On a folding drone, each arm tube is held in a metal socket whose end is split into four fingers. Something must close the fingers on the tube and release them for repair with a hex key.

Measured from the socket's open end:
- The socket is 24 mm in outside diameter, and its slits run 24 mm deep.
- The tube sits 32 mm deep. Rotor thrust of 20 N, 169 mm beyond the open end, presses the fingers outward with about 130 N.
- A sliding collar with a 24.2 mm bore comes to within 12.5 mm of the end. It must stop there against this part, which therefore has that length to itself.

The drone works outdoors in dry weather with constant vibration. We need 2,000 a year.

A split ring with tangential screws closes all four fingers evenly and comes off with one key. I mill it from 6061 aluminium.

The bore is 24.05 mm, so the ring slides on before tightening. The outside is 28.5 mm, which leaves a 2.2 mm wall and a shoulder that the collar's 24.2 mm bore cannot pass. At 10.5 mm long it fits the 12.5 mm available and lies wholly over the slits, where the fingers can bend.

Two M2.5 screws, 5 mm apart, share the clamping along the length, so the ring does not tilt as one screw might make it. They cross a 1.2 mm slit between two ears. One ear has clearance holes and a flat seat for the heads, and the other is threaded, so there are no loose nuts to drop in the field. Medium threadlocker keeps the screws from working loose in the vibration. The threaded ear is blended into the ring with a 2.2 mm radius. On the other ear the seat cuts this blend away and thins the wall to about 1.4 mm, which is the ring's weakest place. A 0.3 mm radius in the seat's inner corner eases the stress there and still clears the heads.

The ears' outer corners are rounded by only 0.8 mm. The seat therefore stays flat for 2.4 mm beyond the screws' axes, and the heads, which reach 2.25 mm, sit on it fully. With the blend's 2.2 mm on that corner too, the flat would end after 1 mm and leave about a third of each head's bearing face unsupported.

The model, in CadQuery:

```python
"""Clamp ring, about the x axis, with its ears toward -z.

x = 0 is the face that stops the collar, 12.5 mm from the socket's open end; +x runs toward that end."""

import cadquery as cq

M25 = 2.5
M25_CLEAR = 2.7
GRIP_PLAY = 0.05  # of the socket in the ring before the screws are drawn up
SOCKET_D = 24
RING_D = 28.5
RING_L = 10.5
EAR_W, EAR_DROP, EAR_ROUND, RING_SLIT = 9, 18.5, 2.2, 1.2
RING_SCREW_DROP, RING_SCREW_PITCH, RING_SEAT_DROP = 15.3, 5, 12.6
EAR_CORNER, SEAT_ROUND = 0.8, 0.3  # outer corners of the ears and inner corner of the seat; the flat between them carries the whole head

RING_SCREW_XS = ((RING_L - RING_SCREW_PITCH) / 2, (RING_L + RING_SCREW_PITCH) / 2)

ears = cq.Workplane("YZ").moveTo(0, -EAR_DROP / 2).rect(EAR_W, EAR_DROP).extrude(RING_L)
bore = cq.Workplane("YZ").circle((SOCKET_D + GRIP_PLAY) / 2).extrude(RING_L)
slit = cq.Workplane("YZ").moveTo(0, -EAR_DROP / 2).rect(RING_SLIT, EAR_DROP).extrude(RING_L)
seat = (
    cq.Workplane("YZ")
    .moveTo(EAR_W, -RING_SEAT_DROP - EAR_DROP / 2)
    .rect(EAR_W, EAR_DROP)
    .extrude(RING_L)
    .edges("|X")
    .fillet(SEAT_ROUND)
)

ring = (
    cq.Workplane("YZ")
    .circle(RING_D / 2)
    .extrude(RING_L)
    .union(ears)
    .edges("|X")
    .edges("<<Z[-2]")
    .fillet(EAR_ROUND)
    .edges("|X")
    .edges("<Z")
    .fillet(EAR_CORNER)
    .cut(bore)
    .cut(slit)
    .cut(seat)
)

for d, way in ((M25_CLEAR, -1), (M25, 1)):
    screws = (
        cq.Workplane("XZ")
        .pushPoints([(x, -RING_SCREW_DROP) for x in RING_SCREW_XS])
        .circle(d / 2)
        .extrude(way * EAR_W)
    )
    ring = ring.cut(screws)

result = ring
```
